If the station's supply fails, one person charges the breaker's springs with a hand lever. That lever lives inside the cabinet door, and I need something to keep it there while the door is swung through 110° or banged shut.

The lever is a flat steel tube, 35 mm wide and 10 mm thick, weighing about 0.55 kg. Its lower 380 mm are straight; above that it cranks 80 mm to one side. It stands upright with its flat side toward the door, a 2.5 mm steel sheet, and has to lift out upward without tools.

Take the middle of the lever's lower end as datum. There is 100 mm of free door to each side and 55 mm below. The door is painted once its hinge leaves are welded on. The cabinet is dry but unheated at times. Make 300 a year.

The lever needs a pocket that is open at the top, shut at the bottom, and long enough that the cranked end can't tip it far. One folded piece of 1.5 mm S235 does this. It is welded to the door and powder coated with it, so no screw pierces the outer sheet.

The section is a hat, 41 mm wide and 14 mm deep inside. That leaves 3 mm at each side of the lever and 4 mm in depth, so it drops in easily even with paint on both. Over the 160 mm length, 6 mm of side play lets the lever lean by about 2°. More than half of the straight part stays free above as a grip.

Two feet, each 22.5 mm wide, lie on the door for the welds. The bottom is a 35 mm wide tongue of the hat's crown, folded toward the door, so it needs no separate piece. It stops 1 mm short of the door.

The model, in FreeCAD:

```python
"""Lever holster.

z = 0 on the door's inner face, and +y points down. The lever's lower end rests at y = 81.5.
"""

import math
import FreeCAD as App
import Part
from FreeCAD import Vector

Z = Vector(0, 0, 1)
LIGHT_T = 1.5
HAND_LEVER = (35, 10, 1.5)
HOLSTER_H = 160

XZ = App.Placement(Vector(0, 0, 0), App.Rotation(Vector(1, 0, 0), 90))
YZ = App.Placement(Vector(0, 0, 0), App.Rotation(Vector(1, 1, 1), 120))


def outline(corners):
    """A polygon of corners (u, v) or (u, v, radius)."""
    points = [Vector(corner[0], corner[1], 0) for corner in corners]
    bends = []
    for i, corner in enumerate(corners):
        point = points[i]
        if len(corner) == 2:
            bends.append((point,))
            continue
        radius = corner[2]
        back = (points[i - 1] - point).normalize()
        ahead = (points[(i + 1) % len(points)] - point).normalize()
        half_angle = back.getAngle(ahead) / 2
        setback = radius / math.tan(half_angle)
        inward = (back + ahead).normalize()
        middle = point + inward * (radius / math.sin(half_angle) - radius)
        bends.append((point + back * setback, middle, point + ahead * setback))
    edges = []
    for bend, following in zip(bends, bends[1:] + bends[:1]):
        if len(bend) == 3:
            edges.append(Part.Arc(*bend).toShape())
        edges.append(Part.LineSegment(bend[-1], following[0]).toShape())
    return Part.Face(Part.Wire(edges))


def folded(line, t, r):
    """The section of a bent sheet: one face follows the line, and the metal lies to its left."""
    points = [Vector(u, v, 0) for u, v in line]
    lefts = [Z.cross(b - a).normalize() for a, b in zip(points, points[1:])]
    face, back = [], []
    for point, before, after in zip(points, lefts[:1] + lefts, lefts + lefts[-1:]):
        turn = before.cross(after).z
        radii = ((), ()) if abs(turn) < 1e-6 else ((r + t,), (r,)) if turn > 0 else ((r,), (r + t,))
        behind = point + (before + after) * (t / (1 + before.dot(after)))
        face.append((point.x, point.y, *radii[0]))
        back.append((behind.x, behind.y, *radii[1]))
    return outline(face + back[::-1])


def hat(half, foot, height, t, r):
    """Half the width over the crown, and over the feet."""
    side = [(foot, t), (half, t), (half, height)]
    return folded(side + [(-u, v) for u, v in reversed(side)], t, r)


def extrude_both(section, amount, plane):
    """The section set on the plane and drawn out by the amount each way."""
    solid = section.translated(Vector(0, 0, -amount)).extrude(Vector(0, 0, 2 * amount))
    return solid.transformed(plane.toMatrix())


def fold_pocket(half, deep, high):
    """A hat on z = 0, shut at its +y end."""
    body = extrude_both(hat(half + LIGHT_T, half + 24, deep + LIGHT_T, LIGHT_T, LIGHT_T), high, XZ)
    end = extrude_both(folded([(high - 10, deep), (high + LIGHT_T, deep), (high + LIGHT_T, 1)], LIGHT_T, LIGHT_T), half - 2 * LIGHT_T, YZ)
    return body.fuse(end).removeSplitter()


result = fold_pocket(HAND_LEVER[0] / 2 + 3, HAND_LEVER[1] + 4, HOLSTER_H / 2)
Part.show(result)
```
